- Job: stiffen the thin top of a meat grinder's case where one M8 bolt ties it to the drive inside.
- Datum: underside of the case top, at the bolt's axis. The top is 1.5 mm stainless sheet.
- The bolt comes down through the top into a flat-topped round pad on the drive, about 20 mm across. The pad's face lies 2 mm below the datum.
- Room: 118 mm clear across the case at the top, widening downward. The drive's housing lies 25 mm below the datum.
- Load: allow 250 N hanging from the bolt when the machine is lifted, more when it is set down hard.
- Damp kitchen air; the part cannot be reached for cleaning.
- 3,000 a year.

The 2 mm gap between top and pad sets the thickness, so I use 2 mm 304 strip, which welds to the stainless top. The question is stiffness. With 250 N in the middle of a 116 mm span, the moment is 250 × 116 / 4 = 7,250 N mm. A flat strip 30 mm wide, less a 10 mm bolt hole, has a section modulus of 13 mm³ and would see 540 MPa, so it would bend. Folding the edges down into a channel 14 mm deep raises the modulus at the hole to about 180 mm³ and brings the stress down to 40 MPa.

The channel is 30 mm wide outside and 26 mm inside, so the 20 mm pad stands between its legs. The legs end 11 mm above the housing. A 10 mm hole gives the M8 bolt room to find its thread. The blank is laser cut and takes two equal bends on a press brake, with no special tool. At 116 mm long it fits between the case's sides, and before they go on its ends are open to the torch for stitch welds.

CAD program (CadQuery, mm):

```python
"""Cross rail."""

import cadquery as cq

BEND_R = 2
RAIL_L, RAIL_W, RAIL_H = 116, 30, 14  # channel under the top, from which the drive hangs
BOLT_HOLE = 10
STRIP_T = 2

channel = (
    cq.Workplane("XY", origin=(0, 0, -RAIL_H))
    .box(RAIL_L, RAIL_W - 2 * STRIP_T, RAIL_H - STRIP_T, centered=(True, True, False))
    .edges("|X and >Z")
    .fillet(BEND_R)
)

rail = (
    cq.Workplane("XY", origin=(0, 0, -RAIL_H))
    .box(RAIL_L, RAIL_W, RAIL_H, centered=(True, True, False))
    .edges("|X and >Z")
    .fillet(BEND_R + STRIP_T)
    .cut(channel)
    .faces(">Z")
    .workplane(origin=(0, 0, 0))
    .hole(BOLT_HOLE)
)

result = rail
```
